A robot arm's round base needs a housing for its two cable sockets. It sits on a vertical flat on the base, 64 mm from the base's axis, 51.6 mm wide and running from 11.5 to 78.5 mm above the mounting plate. Cables enter the base through a window 36 wide and 40 high, centred 45 mm above that plate.

The sockets are round M16 x 1 types with 19 mm flanges. They reach 8 mm behind their mounting face, and their plugs are 18.5 mm across and must be turned by hand. Place them side by side, 54 mm above the plate. Students pull on the cables, and the air is damp. The base wall takes M3 threads. Build 20 a year.

Cable pull and screwed sockets call for a solid face, so I mill the box from 6061. It is 50 x 66 mm, just inside the flat, and stands 14 mm out.

From the back I cut a pocket 42 x 44 mm and 9 mm deep. It is larger than the window on every side, so no edge stands in the wires' way. That leaves a 5 mm front, five full turns for the M16 x 1 thread. The sockets reach 3 mm into the pocket, with 6 mm behind them for bending wires before the window.

I set the sockets 22 mm apart. Their flanges clear by 3 mm and the plugs by 3.5 mm.

The walls above and below the pocket are 11 mm thick and take the countersunk M3 screws: four on a 40 x 56 mm pattern and a fifth at the top centre. The heads lie flush, clear of the plugs.

Metal to metal on the flat, and with bare threads at the sockets, the box would let the damp into the wiring, so I seal both joints. Before the screws go in, a thin film of neutral-cure silicone, which doesn't attack the metal, is spread over the whole back, round the pocket and the screw holes. The back is 4 mm wide beside the pocket, enough for the film. The same sealant goes on the sockets' threads and under their flanges, and under the screws' heads, so that no water follows a screw through the base wall. Whoever takes the box off cleans both faces and spreads a new film.

The part in build123d (millimetres):

```python
"""Connector box."""

from build123d import *

UP = (0, 0, 1)
NEAR = (0, -1, 0)
FAR = (0, 1, 0)
REAR = (1, 0, 0)
HANGS = (Align.CENTER, Align.CENTER, Align.MAX)


def at(x, y, z, way=UP):
    """A place whose z axis points along way: out of the face that a screw's head bears on."""
    return Location(Plane((x, y, z), x_dir=FAR if way[0] else REAR, z_dir=way))


def grid(place, dx, dy):
    return [place * Pos(x, y, 0) for x in sorted({-dx / 2, dx / 2}) for y in sorted({-dy / 2, dy / 2})]


def raised(places, height):
    return [place * Pos(0, 0, height) for place in places]


CLEAR = {2: 2.4, 2.5: 2.9, 3: 3.4, 4: 4.5, 5: 5.5, 6: 6.6, 8: 9, 10: 11}
BOX_BACK, BOX_FACE, BOX_W, BOX_H, BOX_Z = -64, -78, 50, 66, 45
BOX_SCREWS, SOCKETS = grid(at(0, BOX_FACE, BOX_Z, NEAR), 40, 56) + [at(0, BOX_FACE, BOX_Z + 28, NEAR)], grid(at(0, BOX_FACE, 54, NEAR), 22, 0)


def bore(places, d, depth, start=0):
    with Locations(*raised(places, -start)):
        Cylinder(d / 2, depth, align=HANGS, mode=Mode.SUBTRACT)


def sink(places, small, large):
    with Locations(*places):
        Cone(small / 2, large / 2, (large - small) / 2, align=HANGS, mode=Mode.SUBTRACT)


def countersunk(places, m, depth):
    bore(places, CLEAR[m], depth)
    sink(raised(places, 0.3), CLEAR[m], 2.24 * m + 0.6)


def pad(place, length, width, radius, depth, mode=Mode.ADD):
    """A rounded rectangle extruded from place along its z axis."""
    with BuildSketch(Plane(place)) as outline:
        RectangleRounded(length, width, radius)
    extrude(outline.sketch, depth, dir=Plane(place).z_dir, mode=mode)


def pocket(place, length, width, radius, depth):
    pad(place, length, width, radius, -depth, Mode.SUBTRACT)


with BuildPart() as box:
    pad(at(0, BOX_BACK, BOX_Z, NEAR), BOX_W, BOX_H, 3, BOX_BACK - BOX_FACE)  # its back is bedded in neutral-cure silicone
    pocket(at(0, BOX_BACK, BOX_Z, FAR), 42, 44, 5, 9)
    bore(SOCKETS, 16, 5)  # M16 x 1 for the round sockets, which go in with the same sealant
    countersunk(BOX_SCREWS, 3, BOX_BACK - BOX_FACE)

result = box.part
```
